Between two toothed belts in a robot's roll drive turns a double pulley; design the fixed axle that it runs on. Heights are from the seat face, z=0.
- Seat: flat, 42 mm across. Two M4 screws come up through it at 12 mm either side of the axis, and slide with the axle to tension a belt.
- Lower bearing: drawn cup needles for an 8 mm shaft, no inner ring, z=8.5 to 18.5.
- Upper bearing: ball, bore 6, z=23.5 to 28.5. An 8 mm washer under an M3 screw holds its inner ring from above.
- The pulley's underside is at z=7.5, with an 11 mm hole.

Belt pull, preload included: 260 N at z=12.5, and 110 N the opposite way at z=23.5. While belts are fitted, the first may act alone. Speed up to 1,300 rpm. We build 300 a year.

The needles run straight on the axle, so its surface has to be a raceway. I turn it from 16MnCr5, case-harden that length and grind both journals. Strength is no issue: 260 N alone, 6 mm above the root, gives 1,560 N mm, or 31 MPa in the 8 mm shaft.

Axle and foot are one piece, so nothing can work loose under the belts. The foot is 34 mm across and 5.5 mm thick, with two M4 threads for the screws from below. A 1 mm cone leads from foot to shaft; it ends at z=6.5, 1 mm under the pulley.

The 8 mm journal runs to z=23.5, where its shoulder carries the ball bearing's inner ring. The 6 mm journal above ends at 28.3, 0.2 mm short of the ring's top, so the washer presses on the ring and not on the axle. An M3 thread 7 mm deep takes its screw. Where the 6 mm journal meets the shoulder, it has an undercut 1 mm wide and 0.2 mm deep: in a plain corner the grinding wheel leaves a radius, and one over 0.2 mm would hold the ring off its shoulder. The undercut leaves a wall of 1.3 mm round the M3 thread.

The part in FreeCAD (millimetres):

```python
"""Idler axle."""

import FreeCAD as App
import Part
from FreeCAD import Vector

PITCH = {2.5: 0.45, 3: 0.5, 4: 0.7, 5: 0.8, 6: 1, 8: 1.25, 10: 1.5}
LEAD_IN = 0.5
IDLER_PAD = 7
IDLER_H, IDLER_FOOT, IDLER_FOOT_T, IDLER_SCREWS, IDLER_Z = 21, 34, 5.5, 12, 14.5
IDLER_BEARING, IDLER_NEEDLES = (6, 15, 5), (8, 12, 10)  # 696 and HK0810, one inside each row of teeth
UP = Vector(0, 0, 1)
DOWN = Vector(0, 0, -1)


def both(size, middle=0):
    return middle - size / 2, middle + size / 2


def hole(shape, d, depth, points, way):
    for p in points:
        shape = shape.cut(Part.makeCylinder(d / 2, depth, Vector(*p), way))
    return shape


def tapped(shape, m, depth, points, way):
    """A blind thread, drilled three pitches deeper."""
    shape = hole(shape, m, depth, points, way)
    return hole(shape, round(m - PITCH[m], 1), depth + 3 * PITCH[m], points, way)


def turned(profile):
    """Revolves (radius, z) points about an upright axis."""
    points = [Vector(r, 0, z) for r, z in profile]
    face = Part.Face(Part.makePolygon([*points, points[0]]))
    return face.revolve(Vector(0, 0, 0), UP, 360)


IDLER_SHOULDER = IDLER_H - IDLER_BEARING[2]
AXLE_SHOULDER = IDLER_Z + IDLER_SHOULDER - IDLER_PAD
AXLE_L, AXLE_ROOT = AXLE_SHOULDER + IDLER_BEARING[2] - 0.2, 1
UNDERCUT_W, UNDERCUT = 1, 0.2  # the grinding wheel runs out in it, so that the ball bearing's ring meets its shoulder
AXLE_PROFILE = [
    (IDLER_FOOT / 2, 0),
    (IDLER_FOOT / 2, IDLER_FOOT_T),
    (IDLER_NEEDLES[0] / 2 + AXLE_ROOT, IDLER_FOOT_T),
    (IDLER_NEEDLES[0] / 2, IDLER_FOOT_T + AXLE_ROOT),
    (IDLER_NEEDLES[0] / 2, AXLE_SHOULDER),
    (IDLER_BEARING[0] / 2 - UNDERCUT, AXLE_SHOULDER),
    (IDLER_BEARING[0] / 2 - UNDERCUT, AXLE_SHOULDER + UNDERCUT_W),
    (IDLER_BEARING[0] / 2, AXLE_SHOULDER + UNDERCUT_W),
    (IDLER_BEARING[0] / 2, AXLE_L - LEAD_IN),
    (IDLER_BEARING[0] / 2 - LEAD_IN, AXLE_L),
]

axle = turned([(0, 0), *AXLE_PROFILE, (0, AXLE_L)])
axle = tapped(axle, 3, 7, [(0, 0, AXLE_L)], DOWN)
axle = hole(axle, 4, IDLER_FOOT_T, [(0, y, 0) for y in both(2 * IDLER_SCREWS)], UP)

result = axle
Part.show(result)
```
